When a soap cutter's blade reaches the bottom, its slide has to press a small air valve that sits round the corner, beside the machine's upright plate. This arm makes the connection.

Zero is the upright's front left corner, at the level of the blade holder's top face. The upright fills x > 0 from y = 0 to 20. The holder's top lies in front of it and has M6 threads at x = 12.5 and 28.5, y = -18. The blade's front face is at y = -6, from x = 25 to the right, and stands 3 mm above the holder.

The valve's axis is at x = -18, y = 12.5. On that axis the arm carries a sprung tappet, pointing down. It is held by a pressed bush, 10 mm outside and 8 mm long, flush with the underside. Above the bush, the tappet and its spring need a 9.8 mm bore, 13 mm deep in all from the underside.

The spring pushes up with at most 53 N. The slide travels 80 mm.

The load is tiny: 53 N at 43 mm from the nearer screw gives 2.3 N m, or under 3 MPa in a 24.5 x 15 mm section. The tappet and the route round the upright set the shape.

It is an L, 62 x 51 mm, milled from 15 mm thick 6061-T6. One leg lies on the holder with two 6.6 mm holes for M6. The other runs back past the upright with 1.5 mm to spare. The first leg ends 0.5 mm in front of the blade.

Thickness follows from the bore: 13 mm deep leaves a 2 mm roof for the spring to push on. A 9.8 mm drill's point is 2.9 mm long and would come through that roof, so the drill goes in only 10 mm at full diameter and the rest is milled flat. The lower 10 mm is reamed to 10 mm for the bush, with 3 mm of metal beside it and 2.5 mm at the arm's end.

The outer corner has a 22 mm radius, the inner one 5.5 mm.

The arm can crush a finger. At the bottom of the stroke its underside stops 6.5 mm above the valve's body, with up to 589 N from the blade's cylinder behind it; a finger needs 25 mm, and nothing on the arm keeps one out. The arm has to come down on the valve, so its own shape can't cure this. A fixed guard, held by screws, is asked of the machine's designer, to keep fingers out of this gap through the whole 80 mm stroke.

The guard's inner faces go at x = -32, y = -34 and, behind the valve, y = 29, at least 3 mm clear of the arm. Round the arm alone it would leave a way in along the holder, so its front runs across the upright's full 200 mm width and its ends are closed. With heights counted from the holder's top when the slide is up, its roof is at 24 mm, over the arm's screw heads and fitted round the cylinder. Its floor lies between -109 and -94 mm, level with the baffle: above the soap pusher, 4 mm under the holder at its lowest, and open only for the blade and, cut close round them, the valve and its mount. The wall behind the valve is cut out as closely for the valve's air fittings. No slot may be wider than 4 mm, or 8 mm where it is at least 20 mm from the gap.

The arm fits inside this guard as it is, and the model below is the arm alone. The machine has no such guard yet, and the arm mustn't run under air without it.

The part in FreeCAD (millimetres):

```python
"""Striker arm. Rides on the blade holder, round the upright's edge, and carries the tappet that presses the trip valve.

It stands on its underside, with zero at its outer corner before rounding: the upright's front left corner is at x = 26, y = 31.
The constants give places in the machine, where that corner is at x = 0, y = 152 and the holder's top at z = 186.
"""

import math

import FreeCAD as App
import Part
from FreeCAD import Vector

CLEARANCE = {3: 3.4, 4: 4.5, 6: 6.6, 8: 9}
EDGE = 0.5  # chamfer round the faces of milled plates
LEAD_IN = 0.3  # chamfer at the mouths of tapped and reamed holes

STRIKER_X, STRIKER_Y, STRIKER_L, STRIKER_W, STRIKER_T = -26, 121, 62, 51, 15
STRIKER_ARM, STRIKER_R, STRIKER_INNER_R = 24.5, 22, 5.5
STRIKER_SCREWS = [(x, STRIKER_Y + 13) for x in (12.5, 28.5)]
TAPPET_BUSH = (8, 10, 8)  # wrapped bush, pressed in flush: bore, outside (H7), length
TAPPET_FLANGE_T = 1
TAPPET_OUT, TAPPET_TRAVEL = 5.5, 4  # it stands this far under the arm, and can give this much
TAPPET_L = TAPPET_OUT + TAPPET_BUSH[2] + TAPPET_FLANGE_T
TAPPET_BORE, TAPPET_REAMED = (9.8, TAPPET_L - TAPPET_OUT + TAPPET_TRAVEL), TAPPET_BUSH[2] + 2  # diameter and depth, with a flat end; depth reamed
TRIP_T = 16
TRIP_W = 27
SPACER_T = 10
SPACER_Y = 151
TRIP = (-SPACER_T - TRIP_T / 2, SPACER_Y + TRIP_W / 2)
TAPPET = TRIP


def dowelled(point, d, depth):
    """A reamed hole with a chamfered mouth, here for the bush: blind, upwards from point."""
    hole = Part.makeCylinder(d / 2, depth, point)
    mouth = Part.makeCone(d / 2 + LEAD_IN, d / 2, LEAD_IN, point)
    return hole.fuse(mouth)


def rims(plate):
    """The edges round a plate's two faces."""
    faces = sorted(plate.Faces, key=lambda f: f.CenterOfMass.z)
    return faces[0].Edges + faces[-1].Edges


def striker_outline():
    r, inner_r = STRIKER_R, STRIKER_INNER_R
    mid = r * (1 - math.sqrt(0.5))
    inner = STRIKER_ARM + inner_r
    inner_mid = STRIKER_ARM + inner_r * (1 - math.sqrt(0.5))
    points = [
        Vector(r, 0, 0),
        Vector(STRIKER_L, 0, 0),
        Vector(STRIKER_L, STRIKER_ARM, 0),
        Vector(inner, STRIKER_ARM, 0),
        Vector(STRIKER_ARM, inner, 0),
        Vector(STRIKER_ARM, STRIKER_W, 0),
        Vector(0, STRIKER_W, 0),
        Vector(0, r, 0),
    ]
    edges = [
        Part.LineSegment(points[0], points[1]).toShape(),
        Part.LineSegment(points[1], points[2]).toShape(),
        Part.LineSegment(points[2], points[3]).toShape(),
        Part.Arc(points[3], Vector(inner_mid, inner_mid, 0), points[4]).toShape(),
        Part.LineSegment(points[4], points[5]).toShape(),
        Part.LineSegment(points[5], points[6]).toShape(),
        Part.LineSegment(points[6], points[7]).toShape(),
        Part.Arc(points[7], Vector(mid, mid, 0), points[0]).toShape(),
    ]
    return Part.Face(Part.Wire(edges))


STRIKER_HOLES = [Vector(x - STRIKER_X, y - STRIKER_Y, 0) for x, y in STRIKER_SCREWS]
STRIKER_BORE = Vector(TAPPET[0] - STRIKER_X, TAPPET[1] - STRIKER_Y, 0)

striker = striker_outline().extrude(Vector(0, 0, STRIKER_T))
striker = striker.makeChamfer(EDGE, rims(striker))
for point in STRIKER_HOLES:
    striker = striker.cut(Part.makeCylinder(CLEARANCE[6] / 2, STRIKER_T, point))
striker = striker.cut(dowelled(STRIKER_BORE, TAPPET_BUSH[1], TAPPET_REAMED))
striker = striker.cut(Part.makeCylinder(TAPPET_BORE[0] / 2, TAPPET_BORE[1], STRIKER_BORE))

result = striker
Part.show(result)
```
